This plate closes the input side of the base pitch gear on a survey arm and carries that gear's belt drive. Two are needed a year. Take the gear's axis and the outer face of its circular spline as datum.

- Circular spline: 110 mm across. Its eight M5 screws, evenly spaced on a 100 mm circle with the first 22.5° from the motor's direction, come through the gear and reach 8 mm past the datum.
- Input shaft: runs in a 25 × 37 × 7 mm bearing, which starts at the datum and must be fixed here.
- Motor: hangs on a bridge beyond the belt, 73.4 mm from the gear's axis. The bridge's feet have four M4 threads, 73.4 and 84.4 mm out and 24 mm to either side. The motor must move 1 mm either way to tension the belt.
- Cover: held at three points 49 mm from the axis, at 90°, 180° and 270° from the motor's direction.

The belt pulls with up to 135 N. The gear's output torque goes into the yoke on the other side, not through this plate.

The plate has to hold two shafts at a set distance, so it is one flat piece: a round of 57 mm radius over the gear and one of 34 mm over the motor, joined by straight flanks. It is milled from 7075 plate, 10 mm thick.

A recess 1.5 mm deep and 110 mm across centres the circular spline. The 37.02 mm bearing seat lies in its floor, with a 1.5 mm lip behind the outer ring. Both are cut from the gear's side in one clamping, so the input shaft runs true to the gear. The lip stops the bearing only toward the belt, so its outer ring is bonded into the seat with retaining compound.

The 8.5 mm left under the gear takes the eight M5 threads right through, which gives the screws their 8 mm of grip. The three M3 threads for the cover fall between them.

The bridge is held through four slots, 4.5 mm wide with 1 mm of travel either way. The belt is tensioned by sliding the whole bridge, with no idler.

The part in build123d (millimetres):

```python
"""Pitch plate."""

import math
from dataclasses import dataclass, replace
from build123d import *

BASE_HEIGHT = 280
X, Y, Z = Vector(1, 0, 0), Vector(0, 1, 0), Vector(0, 0, 1)
PITCH = {2: 0.4, 3: 0.5, 4: 0.7, 5: 0.8, 6: 1, 10: 1.5}  # ISO 261 coarse
CLEARANCE = {2: 2.4, 3: 3.4, 4: 4.5, 5: 5.5, 6: 6.6}  # ISO 273 medium
COUNTERBORE = {3: 6.5, 4: 7.5, 5: 9.5, 6: 11}
LEAD_IN = 0.5
PLAY = 0.03
JOURNAL, SEAT = 0.007, 0.02  # ball bearings: pressed on a ground k5 journal, bonded or sliding in an H7 seat; the thin large ones and the crossed rollers are bonded on their journals too
NIP = 0.03  # housing and hub are faced to their measured crossed roller ring and end this much short of it, so the screws clamp the ring before the faces meet
BALL_BEARINGS = {"685": (5, 11, 5), "6800": (10, 19, 5), "6802": (15, 24, 5), "6803": (17, 26, 5), "6804": (20, 32, 7), "6805": (25, 37, 7), "688": (8, 16, 5), "6806": (30, 42, 7), "6810": (50, 65, 7)}
END_FLOAT = 0.3
FLIP = Rot(180, 0, 0)


def fits(name):
    """Journal, seat and width for a ball bearing."""
    inside, outside, width = BALL_BEARINGS[name]
    return inside + (JOURNAL if inside < 30 else -SEAT), outside + SEAT, width


def at(x, y, z, way=Z, x_dir=None):
    """A place whose z points along way."""
    return Location(Plane((x, y, z), x_dir=x_dir or (Y if abs(way.X) > 0.5 else X), z_dir=way))


def polar(radius, angle):
    return radius * math.cos(math.radians(angle)), radius * math.sin(math.radians(angle))


def circle_of(pcd, count, start=0, z=0, turn=Location()):
    """Places on a bolt circle about z."""
    return tuple(Pos(*polar(pcd / 2, start + 360 * k / count), z) * turn for k in range(count))


@dataclass(frozen=True)
class Bolts:
    """Socket screws: places are under their heads, grip is what they clamp, sink is how deep the heads lie."""
    m: int
    length: float
    grip: float
    places: tuple
    sink: float = 0

    def moved(self, place):
        return replace(self, places=tuple(place * p for p in self.places))

    def __add__(self, other):
        return replace(self, places=self.places + other.places)


@dataclass(frozen=True)
class Dowels:
    """Hardened pins: places lie on the face that they are pressed into, and look out of it."""
    d: int
    length: float
    sunk: float
    places: tuple

    def moved(self, place):
        return replace(self, places=tuple(place * p for p in self.places))


def along_z(m, length, grip, z, spots, sink=0, way=Z):
    return Bolts(m, length, grip, tuple(at(x, y, z, way) for x, y in spots), sink)


def grid(us, vs):
    return [(u, v) for u in us for v in vs]


RECESS = 1.5
PILOT = 1
INNER_CLAMP = 3
SEAL_RING = 4.5
SET_BACK = 0.5  # of the hub's spigot and pins, under the heads of the flexspline's screws
GENERATOR_SEAT = 1.5  # the wave generator's hub face above the circular spline's


@dataclass(frozen=True)
class Gear:
    """A strain wave set in its housing, greased, with sealant on its faces. z = 0 is the circular spline's outer face; the output lies toward +z."""
    size: int
    ratio: int
    torque: tuple  # rated, peak
    od: float  # circular spline
    width: float
    pitch_d: float
    cup: float  # height of the flexspline's output face
    boss: tuple  # its boss: diameter, thickness, bore
    stack: tuple  # through screws: circle, count, thread, length, sink
    cup_screws: tuple  # circle, count, thread, length
    cup_pins: tuple  # through flexspline and inner clamp into the hub: circle, count, diameter, length
    out: tuple  # the hub's threads: circle, thread, depth
    out_pins: tuple  # its two dowels: circle, diameter, length
    bearing: tuple  # crossed roller: bore, outside, width
    seal: tuple  # bore, which is the hub's pilot, and outside
    gap: float  # hub face above the seal ring
    tail: str  # the input shaft's bearing in the hub
    hub_bore: float
    grams: tuple  # circular spline, flexspline, wave generator, bearing

    shell = property(lambda g: g.od + 4)
    seat = property(lambda g: g.cup + INNER_CLAMP)
    top = property(lambda g: g.seat + g.bearing[2])
    ring_top = property(lambda g: g.top + SEAL_RING)
    face = property(lambda g: g.ring_top + g.gap)
    nose = property(lambda g: g.cup - g.boss[1])
    spigot = property(lambda g: g.nose + SET_BACK)
    reader_r = property(lambda g: g.seal[0] / 2 + 3.5)


G32 = Gear(32, 160, (137, 372), 110, 14, 81.3, 38, (54, 5, 36), (100, 8, 5, 65, 1.5), (45, 6, 6, 16), (45, 3, 6, 14), (52, 6, 11.5), (58, 6, 14), (60, 90, 13), (70, 78), 5.5, "6804", 15 + PLAY, (445, 110, 335, 300))
MOTOR_WALL = 6
FRONT_WALL = 4.5
CAP_SPIGOT = 2
CAP_FLANGE = 5
BRAKE_PCD = 40
BRAKE = 0.8


@dataclass(frozen=True)
class Motor:
    """A frameless motor in its housing. z = 0 is the front face; the shaft points to +z."""
    od: float  # stator
    stack: float
    winding: float  # length over the end windings
    gap_d: float
    bore: float  # rotor
    torque: tuple  # all day, peak
    length: float  # housing
    bearings: tuple  # front, rear
    stub: tuple  # seat of the pulley or wave generator: diameter, length
    nose: float  # the shaft's shoulder above the front face
    rear_pcd: float
    grams: tuple  # stator, rotor

    shell = property(lambda m: m.od + 2 * MOTOR_WALL)
    pilot = property(lambda m: BALL_BEARINGS[m.bearings[0]][1] + 5)
    lips = property(lambda m: [BALL_BEARINGS[name][1] - 3 for name in m.bearings])  # behind the outer rings
    front = property(lambda m: -FRONT_WALL - 0.5 - (m.winding - m.stack) / 2)  # of the laminations
    board = property(lambda m: CAP_SPIGOT - m.length)
    shoulder = property(lambda m: m.board - END_FLOAT)  # the shaft's, for the rear bearing
    rear = property(lambda m: -m.length - CAP_FLANGE)
    floor = property(lambda m: m.nose - GENERATOR_SEAT)  # of a plate that takes the motor in line


M70 = Motor(70, 18, 28, 51, 40, (1.25, 3.5), 41, ("6803", "6802"), (16, 12), 11.5, BRAKE_PCD, (273, 110))
M50 = Motor(50, 14, 22, 35, 26, (0.42, 1.2), 37, ("6800", "6800"), (8, 9), 8.5, BRAKE_PCD, (118, 43))
PLATE = 8  # a belt plate under its motor
BELT_PITCH = 3
PULLEY_WIDTH = 9
MOTOR_TEETH = 16
BELT_TAKE_UP = 1


def pitch_radius(teeth):
    return teeth * BELT_PITCH / (2 * math.pi)


@dataclass(frozen=True)
class Stop:
    """A hardened pin in the gear's housing, which stands out through the seal ring and runs in an arc groove of the piece on the hub. It bears the drive's peak torque."""
    piece: str
    d: int
    length: int
    radius: float
    angle: float  # in the gear's frame
    reach: float  # beyond the hub's face


@dataclass(frozen=True)
class Drive:
    """One axis: seat places the gear on the link that carries it, hub places its output face on the other link."""
    gear: Gear
    motor: Motor
    seat: Location
    hub: Location
    hub_screws: tuple  # length, grip, sink
    belt: tuple = ()  # teeth of the belt and of the driven pulley
    floor: float = 0  # of the belt plate, under the circular spline
    brake: float = 0  # N m at the motor
    hollow: bool = False
    inverted: bool = False  # gear and motor ride on the outer link
    turn: float = 0  # of the motor, for its lead
    reader: float = 180  # where the output encoder's reader stands
    outboard: bool = False  # the motor stands on a bridge beyond the belt
    stop: Stop = None  # on the axes that could otherwise turn on until the trunk held them

    @property
    def stop_pin(self):
        """In the gear's frame."""
        s, mouth = self.stop, self.gear.top - PILOT - NIP
        return Dowels(s.d, s.length, s.length - (self.gear.face + s.reach - mouth), circle_of(2 * s.radius, 1, s.angle, mouth))

    @property
    def centres(self):
        """Distance between the pulleys that the belt's length gives."""
        big, small = pitch_radius(self.belt[1]), pitch_radius(MOTOR_TEETH)
        c = free = (self.belt[0] * BELT_PITCH - math.pi * (big + small)) / 2
        for _ in range(8):
            a = math.asin((big - small) / c)
            c = (free - a * (big - small)) / math.cos(a)
        return c

    @property
    def motor_place(self):
        """In the gear's frame."""
        if not self.belt:
            return Pos(0, 0, -self.motor.floor)
        if self.outboard:
            return Pos(self.centres, 0, -self.floor - 0.5 - PULLEY_WIDTH - self.motor.nose)
        return Pos(self.centres, 0, PLATE - self.floor) * FLIP

    @property
    def bore(self):
        """The wave generator's."""
        return INPUT_SHAFT[self.gear.size][1] if self.belt else self.motor.stub[0]


INPUT_SHAFT = {32: ("6805", 24, 24, 17), 25: ("6802", 14, 8, 0), 20: ("6800", 8, 8, 0), 17: ("6800", 8, 8, 0)}
PITCH_MOTOR_ANGLE = 208
CROSS_OUT = 71
PITCH_WAY = X * polar(1, PITCH_MOTOR_ANGLE)[0] + Z * polar(1, PITCH_MOTOR_ANGLE)[1]
PITCH_AXIS = Drive(G32, M50, at(0, PILOT - CROSS_OUT - G32.face, BASE_HEIGHT, Y, PITCH_WAY), at(0, PILOT - CROSS_OUT, 0, Y), (14, 4.5, 6.5), (82, 48), 8.5, brake=BRAKE, turn=240, outboard=True)


def stack_bolts(g):
    """Through seal ring, housing and circular spline into the plate."""
    pcd, count, m, length, sink = g.stack
    return Bolts(m, length, g.ring_top - sink, circle_of(pcd, count, 180 / count, g.ring_top - sink), sink)


def tie_bolts(d):
    """Through plate and motor housing into the cap, in the gear's frame."""
    m = d.motor
    plate = PLATE if d.belt else 45 - m.length if m is M70 else 3
    return Bolts(3, plate + m.length + CAP_FLANGE, plate, circle_of(m.od + 6, 3, 0, plate), 0 if d.belt else m.nose - plate).moved(d.motor_place)


def bore(places, *steps, lead=0, point=False):
    """Stepped holes down each place's z; steps are (diameter, depth)."""
    half, depth = [(0, 0)], 0
    for d, deep in steps:
        half += [(d / 2 + lead, 0), (d / 2, -lead)] if lead and not depth else [(d / 2, -depth)]
        half.append((d / 2, -deep))
        depth = deep
    half.append((0, -depth - point * d / 2 * math.tan(math.radians(20))))
    tool = Solid.revolve(Face(Wire.make_polygon([(r, 0, z) for r, z in half])), 360, Axis.Z)
    add([place * tool for place in places], mode=Mode.SUBTRACT)


def clearance_holes(bolts, depth=0):
    head = [(COUNTERBORE[bolts.m], bolts.sink)] if bolts.sink else []
    bore([p * Pos(0, 0, bolts.sink) for p in bolts.places], *head, (CLEARANCE[bolts.m], bolts.sink + (depth or bolts.grip)))


def blind_threads(places, m, depth):
    bore(places, (m, depth), (m - PITCH[m], depth + 2 * PITCH[m]), point=True)


def tapped_holes(bolts, through=0, spare=2):
    """A blind thread goes on for spare pitches beyond its screw."""
    mouths = [p * Pos(0, 0, -bolts.grip) for p in bolts.places]
    if through:
        bore(mouths, (bolts.m, through))
    else:
        blind_threads(mouths, bolts.m, bolts.length - bolts.grip + spare * PITCH[bolts.m])


def wrap(circles, inset=0):
    """The face inside a band drawn anticlockwise round circles (x, y, radius); a negative radius is a hollow corner."""
    rounds = [(Vector(x, y), r - inset) for x, y, r in circles]
    runs = []
    for (a, ra), (b, rb) in zip(rounds, rounds[1:] + rounds[:1]):
        out = math.atan2((b - a).Y, (b - a).X) - math.acos((ra - rb) / (b - a).length)
        runs.append(out)
    edges, rim = [], lambda c, r, t: c + Vector(math.cos(t), math.sin(t)) * r
    for k, (c, r) in enumerate(rounds):
        before, after, (c2, r2) = runs[k - 1], runs[k], rounds[(k + 1) % len(rounds)]
        if r:
            sweep = (after - before) % math.tau if r > 0 else -((before - after) % math.tau)
            edges.append(Edge.make_three_point_arc(rim(c, r, before), rim(c, r, before + sweep / 2), rim(c, r, after)))
        edges.append(Edge.make_line(rim(c, r, after), rim(c2, r2, after)))
    return Face(Wire(edges))


def laid(way, level):
    """The plane of an outline: (y, z) across x, (x, z) across y, (x, y) across z."""
    return Plane.YZ.offset(level) if way is X else Plane.XZ.offset(-level) if way is Y else Plane.XY.offset(level)


def slab(face, way, start, end, mode=Mode.ADD, place=Location()):
    """Extrudes an outline along x, y or z, from start to end."""
    extrude(place * (laid(way, start) * face), amount=abs(end - start), dir=heading(place, way * (end - start)), mode=mode)


def pocket(face, way, start, end, place=Location()):
    slab(face, way, start, end, Mode.SUBTRACT, place)


def heading(place, way=Z):
    return ((place * Pos(way)).position - place.position).normalized()


def take_up(bolts, place):
    """Slots for these screws along the gear's x, which tension the belt."""
    for p in bolts.places:
        r = CLEARANCE[bolts.m] / 2
        pocket(Pos(p.position.X, p.position.Y) * wrap([(-BELT_TAKE_UP, 0, r), (BELT_TAKE_UP, 0, r)]), Z, p.position.Z, (p * Pos(0, 0, -bolts.grip)).position.Z, place)


def gear_seat(d, place=None):
    """What a plate needs to take a drive: the circular spline's recess and threads, and the seats of input bearing and motor."""
    g, m, place = d.gear, d.motor, d.seat if place is None else place
    floor = d.floor or m.floor
    if d.belt:
        _, outside, width = fits(INPUT_SHAFT[g.size][0])
        bore([place * Pos(0, 0, RECESS)], (g.od, RECESS), lead=LEAD_IN)
        bore([place], (outside, width), (round(outside) - 3, floor), lead=LEAD_IN)
    else:
        bore([place * Pos(0, 0, RECESS)], (g.od, RECESS), lead=LEAD_IN)
        bore([place], (m.pilot, floor))
        clearance_holes(tie_bolts(d).moved(place))
    if d.belt and not d.outboard:
        bore([place * d.motor_place * FLIP], (m.pilot + 2 * BELT_TAKE_UP, PLATE))
        take_up(tie_bolts(d), place)
    bolts = stack_bolts(g).moved(place)
    tapped_holes(bolts, through=floor if floor < 12 else 0)


BRIDGE_D = 68
BRIDGE_BOLTS = along_z(4, 18, 10, RECESS, grid((PITCH_AXIS.centres, PITCH_AXIS.centres + 11), (-24, 24)))
PITCH_COVER_BOLTS = along_z(3, 14, 8, -PITCH_AXIS.floor - 8, [polar(49, a) for a in (90, 180, 270)], 4, -Z)

d = PITCH_AXIS
with BuildPart() as plate:
    slab(wrap([(0, 0, G32.shell / 2), (d.centres, 0, BRIDGE_D / 2)]), Z, -d.floor, RECESS)
    gear_seat(d, Location())
    take_up(BRIDGE_BOLTS, Location())
    tapped_holes(PITCH_COVER_BOLTS, through=d.floor)

result = plate.part
```
